A robot's track pulley has greased gears inside, open toward the body wall. This part stands still and closes that side, so that grease stays in and grit stays out.

Distances from the wall's outer face, in mm; angles from the direction in which the motor is offset along the wall.

- The fixed axle has a flange 44 in diameter, ending at 5. Its shank is 16 in diameter, with a root radius of 2.
- Three M5 screws hold the axle to the wall, 16 from its centre at 90°, 210° and 330°.
- The motor's shaft carries a 14 mm collar, 33.75 from the axle at 35°. A felt round it, 22 in diameter and 6 thick, must be squeezed against the wall.
- The pulley's lip turns at 8.2, 109 inside and 112 outside, and runs on a 2 mm felt that this part carries.
- The pinion begins at 9.
- The belt, from 10 outward, runs on a circle of 119.

Two a year, for both sides of the robot.

A flat disc is enough, because the axle's flange already offers a face at the right height. The three axle screws pass through the disc and clamp it there, so it needs no fixings of its own.

It is 1.5 mm thick, which puts its face at 6.5 mm. A 2 mm felt then reaches 8.5 mm, and the lip at 8.2 mm presses it by 0.3 mm. The pinion keeps 2.5 mm of clearance. The disc overhangs the flange by 35.5 mm all round; at 1.5 mm it is 3.4 times as stiff as at 1 mm, which helps the felt to press evenly.

The 115 mm diameter carries the whole lip and stays within the belt's circle. The 21 mm bore clears the shank's root radius, which reaches 20 mm. A 16 mm hole lets the turning collar through while the felt behind it seals the gap. The play in the 5.5 mm screw holes lets the disc turn by 0.25 × 33.75 / 16 = 0.53 mm there. A 15 mm hole would have a gap of only 0.5 mm all round, and could rub on the collar. At 16 mm the gap is 1 mm, so at least 0.47 mm remains however the disc is fitted, and the felt still overlaps the hole's edge by at least 3 − 0.53 = 2.47 mm all round.

It is laser-cut from 304. Being flat, it fits either side of the robot.

CAD program (build123d, mm):

```python
"""Gear shield. Shuts the gears' room toward the wall. The axle's screws clamp it on the axle's flange.

z = 0 is the face that lies on this flange, 5 mm from the wall; z points away from the wall."""

import math
from build123d import *

CLEAR = {3: 3.4, 4: 4.5, 5: 5.5, 6: 6.6}
STUB_BOLT_R, STUB_BOLT_START = 16, 90
STUB_BOLTS = [(p.position.X, p.position.Y) for p in PolarLocations(STUB_BOLT_R, 3, STUB_BOLT_START)]
GEAR_MODULE = 1.25
PINION_TEETH = 18
RING_TEETH = 72
MOTOR_OFFSET, MOTOR_ANGLE = GEAR_MODULE * (RING_TEETH - PINION_TEETH) / 2, 35  # one motor lies ahead of the axle, one behind
MOTOR_AT = (MOTOR_OFFSET * math.cos(math.radians(MOTOR_ANGLE)), MOTOR_OFFSET * math.sin(math.radians(MOTOR_ANGLE)))
SHIELD_D, SHIELD_T, SHIELD_BORE = 115, 1.5, 21
SHAFT_HOLE_D = 16  # clears the turning 14 mm collar, however the disc sits on its screws

with BuildPart() as shield:
    with BuildSketch():
        Circle(SHIELD_D / 2)
        Circle(SHIELD_BORE / 2, mode=Mode.SUBTRACT)
        with Locations(*STUB_BOLTS):
            Circle(CLEAR[5] / 2, mode=Mode.SUBTRACT)
        with Locations(MOTOR_AT):
            Circle(SHAFT_HOLE_D / 2, mode=Mode.SUBTRACT)
    extrude(amount=SHIELD_T)

result = shield.part
```
